This link joins a rover's rocker hub to the pivot of its two-wheel bogie. Take the pivot's centre as datum, with x toward the hub. The hub's socket is 25.3 mm square, with its mouth at x = 118 mm and its floor at 149 mm; M4 screws enter through its inner wall at 126 and 141 mm. A sleeve, also 25.3 mm square, covers the other end from -12 to 27 mm, with an M4 screw from outside at 20 mm. At x = 0 a bush with an 11.04 mm spigot is pressed right across. In a mishap 54 N acts upward at the pivot, from a tyre's edge 125 mm outboard, and the sleeve passes on 8.4 N·m from the bogie's stop. Motor leads run along the inner face, in dry, dusty surroundings. Two are needed for the one rover built each year.

Two 25.3 mm sockets call for a 25 mm square bar, and screws arrive on two of its sides. A 25 mm slot profile in 6063-T6 takes them all on slot nuts, so I saw 161 mm of it, from -12 to 149 mm, where it meets the socket's floor.

Strength is ample: at the socket's mouth 54 N × 118 mm + 8.4 N·m = 14.8 N·m, on a section modulus of about 1,100 mm³, gives 13 MPa. The tyre's edge also twists the arm by 54 N × 125 mm = 6.75 N·m. Even if the profile's four hollow corners took all of it, each enclosing 24.5 mm² at mid-wall with 1.3 mm walls, the shear would be 6,750 N·mm / (4 × 2 × 24.5 mm² × 1.3 mm) = 26 MPa, where the alloy yields at about 100 MPa. Slip along the slot matters more. At 126 and 141 mm I therefore drill 4.5 mm right through the core, so that the tips of the hub's screws can stand in the holes.

The pivot hole is reamed to 11 mm through the slots' lips on both faces and through the core. The 0.04 mm press grips the bush there, and the 25 mm from face to face resists the wheels' sideways moment. Clear anodising finishes the arm.

The part in CadQuery (millimetres):

```python
"""Short arm. About the bogie pivot."""

import cadquery as cq

SHORT = 163
CLEAR_M4 = 4.5
PROFILE, SLOT, LIP, SLOT_ROOM, CORE, CORE_HOLE = 25, 6, 1.6, 12.4, 8.4, 4.2
FACE = PROFILE / 2
CORNER_VOID, CORNER_VOID_AT = 3.6, 9.4
BUSH_SEAT = 11
KNUCKLE_CORE = 14
KNUCKLE_HOLES = (22, 37)
END_TAIL = 12


def profile(x0, x1):
    web = 1  # the slots' flanks lie this far above the diagonals
    half = [(SLOT / 2, FACE), (SLOT / 2, FACE - LIP), (SLOT_ROOM / 2, FACE - LIP), (SLOT_ROOM / 2, SLOT_ROOM / 2 + web), (CORE / 2 - web, CORE / 2)]
    length = x1 - x0
    section = cq.Workplane("YZ", origin=(x0, 0, 0))

    bar = section.rect(PROFILE, PROFILE).extrude(length).edges("|X").fillet(1.5)
    slot = section.polyline([*reversed(half), *[(-u, v) for u, v in half]]).close().extrude(length)
    for angle in (0, 90, 180, 270):
        bar = bar.cut(slot.rotate((0, 0, 0), (1, 0, 0), angle))
    voids = (
        section.rarray(2 * CORNER_VOID_AT, 2 * CORNER_VOID_AT, 2, 2)
        .rect(CORNER_VOID, CORNER_VOID)
        .extrude(length)
        .edges("|X")
        .fillet(0.6)
    )
    core_hole = section.circle(CORE_HOLE / 2).extrude(length)
    return bar.cut(voids).cut(core_hole)


def cross_holes(xs, d=CLEAR_M4):
    """Through a profile's core: a screw whose tip stands in one cannot slip along the slot."""
    return cq.Workplane("XZ").pushPoints([(x, 0) for x in xs]).circle(d / 2).extrude(FACE, both=True)


arm = (
    profile(-END_TAIL, SHORT - KNUCKLE_CORE)
    .cut(cross_holes([SHORT - x for x in KNUCKLE_HOLES]))
    .cut(cross_holes([0], d=BUSH_SEAT))
)

result = arm
```
